A range sensor looks down from the tray of an indoor quadcopter. It needs a cover that protects its sides and keeps its optical face from being touched when the craft is handled. The datum is the tray's underside, at the sensor's middle.

- The sensor is 35 x 29 x 18 mm with 4 mm corner radii. Two M2 screws, 27 mm apart along its length, pass through it from below into the tray.
- Its plug, 6 x 3 mm, enters from above at (-6, -8).
- On the lower face, the lamps reach 13 mm from the middle lengthwise and 10.5 mm across. They need a free view to 45 degrees from vertical.
- The floor is 38.5 mm below the tray; stay 10 mm clear of it.
- The sensor weighs 8 g.
- Five a year.

The sensor's own screws can clamp the hood against the tray, so it needs no fixings of its own. It is an open box with a 2 mm roof between sensor and tray. I print it in PETG, lying on that roof, which needs no support.

Inside it measures 35.8 x 29.8 mm, 0.4 mm of play on each side, and the walls are 1.6 mm thick. The hood is 23 mm deep and the sensor ends at 20 mm, so a 3 mm rim stands round the optical face. The nearest wall is 4.4 mm from a lamp, which leaves it a view to 55 degrees. The rim stays 15.5 mm above the floor.

The rim alone doesn't keep fingers off the optical face: it holds it clear of a flat surface, but a fingertip easily reaches 3 mm into so wide an opening. A deeper rim is no cure, since beyond 4.4 mm it would cut into the 45 degree view. So the hood needs a push-on cap for handling, and keeps fingers off only with the cap on. The cap is a piece of its own, which I ask of its designer in soft red TPU, printed lying on its bottom. It is 38.8 x 32.8 mm inside, 0.2 mm less than the hood, so that it grips, with 5.6 mm corner radii, and goes 8 mm up the sides with a 1.5 mm wall. The chamfer round the hood's mouth leads it on. Its bottom is 3 mm thick: with TPU at 26 MPa, a finger's push of 10 N bends it by about 1.7 mm, which leaves 1.3 mm to the optical face, while a 1.5 mm bottom would bend onto it. The cap stays 12.5 mm above the floor. The sensor is blind until it comes off for flight, so a tab to pull it by, 15 mm wide and as thick as the bottom, stands out 12 mm at the +x end, where it is seen from outside the craft.

The roof has two 2.4 mm screw holes and a 9 x 5 mm slot, which passes the plug with room to spare.

CAD program (OpenSCAD, mm):

```openscad
// Sensor hood. Hangs from z = 0, open below; the range sensor's screws clamp it to the tray.

$fn = 96;

LEAD_IN = 0.4;
M2_CLEAR = 2.4;
TRAY_R = 4;
HOOD = [39, 33, 23];
HOOD_WALL = 1.6;
HOOD_ROOF = 2;
RANGER_SCREWS = 27;
RANGER_PORT = [-6, -8];
RANGER_SLOT = [9, 5];
RANGER_SLOT_R = 1.5;

eps = 0.01;
hood_r = TRAY_R + HOOD_WALL;

// Hulls its children across the four corner centres, shared by both wall faces
module hull_corners() {
    hull()
        for (x = [-1, 1], y = [-1, 1])
            translate([x * (HOOD[0] / 2 - hood_r), y * (HOOD[1] / 2 - hood_r), 0])
                children();
}

module shell() {
    difference() {
        // leads the handling cap on
        hull_corners() {
            translate([0, 0, -HOOD[2]])
                cylinder(h = LEAD_IN, r1 = hood_r - LEAD_IN, r2 = hood_r);
            translate([0, 0, -HOOD[2] + LEAD_IN])
                cylinder(h = HOOD[2] - LEAD_IN, r = hood_r);
        }

        // cavity
        hull_corners()
            translate([0, 0, -HOOD[2] - eps])
                cylinder(h = HOOD[2] - HOOD_ROOF + eps, r = TRAY_R);

        // chamfer inside the rim
        hull_corners()
            translate([0, 0, -HOOD[2] - eps])
                cylinder(h = LEAD_IN + eps, r1 = TRAY_R + LEAD_IN + eps, r2 = TRAY_R);
    }
}

module ranger_openings() {
    for (x = [-1, 1])
        translate([x * RANGER_SCREWS / 2, 0])
            circle(d = M2_CLEAR);
    translate(RANGER_PORT)
        offset(r = RANGER_SLOT_R)
            offset(delta = -RANGER_SLOT_R)
                square(RANGER_SLOT, center = true);
}

difference() {
    shell();
    translate([0, 0, -HOOD_ROOF - eps])
        linear_extrude(height = HOOD_ROOF + 2 * eps)
            ranger_openings();
}
```
